This is the base of the robot's panning camera head, and everything in the head stands on it. Zero is the pan axis at the base's underside.

It turns on a double-row bearing, 20 × 42 × 16, whose lower face is at height 2. A fixed 4 mm pin at radius 26, on the +x side when the head looks ahead, reaches up to height 4 and must stop the head at ±170°. The motor stalls at 6 N m.

Two side plates, 6.35 thick with outer faces 130 apart, each have 4.5 holes at y ±28, height 9. The hood is 87 inside, front to back. On top go four M3 posts at x ±13, y ±30, and a terminal block with M3 screws at x −39, y −16 and −38. A cable enters by an M12 gland at x −44, y 8.

Rain may get in. Thirty a year.

Bearing, stop and side plates all need true positions to each other, so I mill one block of 6061-T6, 117.3 × 87 × 18 mm. The width puts the side plates' outer faces 130 apart.

The thickness comes from the bearing: 16 mm of seat and a 2 mm lip below it, with a 38 mm hole through the lip. Four M4 threads on a 51 circle take screws with large washers, which hold the outer ring down.

The stop costs no extra piece. A groove 5 wide and 4.5 deep runs round the underside at radius 26, and its ends meet the pin at ±170°. At stall the pin pushes with 6 / 0.026 = 231 N.

The side plates screw into the block's edges, two M4 each. The other threads are blind from the top, except the gland's. Two 3.2 mm holes drain any rain.

The model, in CadQuery:

```python
"""Head floor."""

import math
import cadquery as cq

SNUG = 0.01  # interference of a ball bearing's seat, within k5 and M7
LEAD_IN = 0.5
PITCH = {3: 0.5, 4: 0.7, 5: 0.8, 6: 1.0, 8: 1.25, 10: 1.5, 12: 1.5}  # ISO 261
BEARING = {"3004": (20, 42, 16)}  # ISO 15: bore, outside, width
DOWEL_D = 4
WASHER_T = 1
GLAND_M = 12  # EN 60423


def polar(r, angle):
    return r * math.cos(math.radians(angle)), r * math.sin(math.radians(angle))


STANDOFF_STUD = 6
DRAIN_D = 3.2
PAN_REACH, PAN_STOP_R, PAN_GROOVE = 170, 26, (5, 4.5)  # a dowel in the mast cap runs in a groove under the head: its width and depth
HEAD_W = 130
HEAD_D = 90
HEAD_SKIN = 1.52
CHEEK_T = 6.35
HEAD_FLOOR_T = 18
HEAD_INNER = HEAD_W / 2 - CHEEK_T
CHEEK_SCREWS = [(-28, 0), (28, 0)]
PAN_KEEPERS = [polar(51 / 2, a) for a in (30, 150, 210, 330)]
PAN_POSTS = [(x, y) for x in (-13, 13) for y in (-30, 30)]
HEAD_GLAND = (-44, 8)
JUNCTION = (-39, -27)
JUNCTION_SCREWS = [(JUNCTION[0], JUNCTION[1] + y) for y in (-11, 11)]


def tap(work, face, points, m, length, grip=0):
    """Blind threads from a face, with room for the tap and its drill; grip is the clamped length."""
    pitch, reach = PITCH[m], length - grip
    seats = cq.Workplane(face).pushPoints(points)
    thread = seats.circle(m / 2).extrude(-reach - 1.6 * pitch)
    core = seats.circle(round(m - pitch + 0.01, 1) / 2).extrude(-reach - 3.4 * pitch)
    return work.cut(thread).cut(core)


_, seat, seat_depth = BEARING["3004"]
width, depth = PAN_GROOVE
reach = PAN_REACH - math.degrees((width - DOWEL_D) / 2 / PAN_STOP_R)
top = cq.Plane(origin=(0, 0, HEAD_FLOOR_T))

floor = (
    cq.Workplane("XY")
    .box(2 * HEAD_INNER, HEAD_D - 2 * HEAD_SKIN, HEAD_FLOOR_T, centered=(True, True, False))
    .faces(">Z").workplane(origin=(0, 0, HEAD_FLOOR_T))
    .cboreHole(seat - 4, seat - SNUG, seat_depth)
    .faces(">Z").edges("%CIRCLE").chamfer(LEAD_IN)
)

floor = tap(floor, top, PAN_KEEPERS, 4, 8, WASHER_T)
floor = tap(floor, top, PAN_POSTS, 3, STANDOFF_STUD)
floor = tap(floor, top, JUNCTION_SCREWS, 3, 8, 2)
for side in (1, -1):
    cheek = cq.Plane(origin=(side * HEAD_INNER, 0, HEAD_FLOOR_T / 2), xDir=(0, 1, 0), normal=(side, 0, 0))
    floor = tap(floor, cheek, CHEEK_SCREWS, 4, 12, CHEEK_T)

gland = cq.Workplane("XY").pushPoints([HEAD_GLAND]).circle(GLAND_M / 2).extrude(HEAD_FLOOR_T)
drains = cq.Workplane("XY").pushPoints([(48, -16), (48, 16)]).circle(DRAIN_D / 2).extrude(HEAD_FLOOR_T)

inner, outer = PAN_STOP_R - width / 2, PAN_STOP_R + width / 2
end_x, end_y = polar(PAN_STOP_R, reach)
out_x, out_y = polar(width / 2, reach + 90)
tip_x, tip_y = end_x + out_x, end_y + out_y
groove = (
    cq.Workplane("XY")
    .moveTo(*polar(outer, -reach))
    .threePointArc((outer, 0), polar(outer, reach))
    .threePointArc((tip_x, tip_y), polar(inner, reach))
    .threePointArc((inner, 0), polar(inner, -reach))
    .threePointArc((tip_x, -tip_y), polar(outer, -reach))
    .close()
    .extrude(depth)
)

result = floor.cut(gland).cut(drains).cut(groove)
```
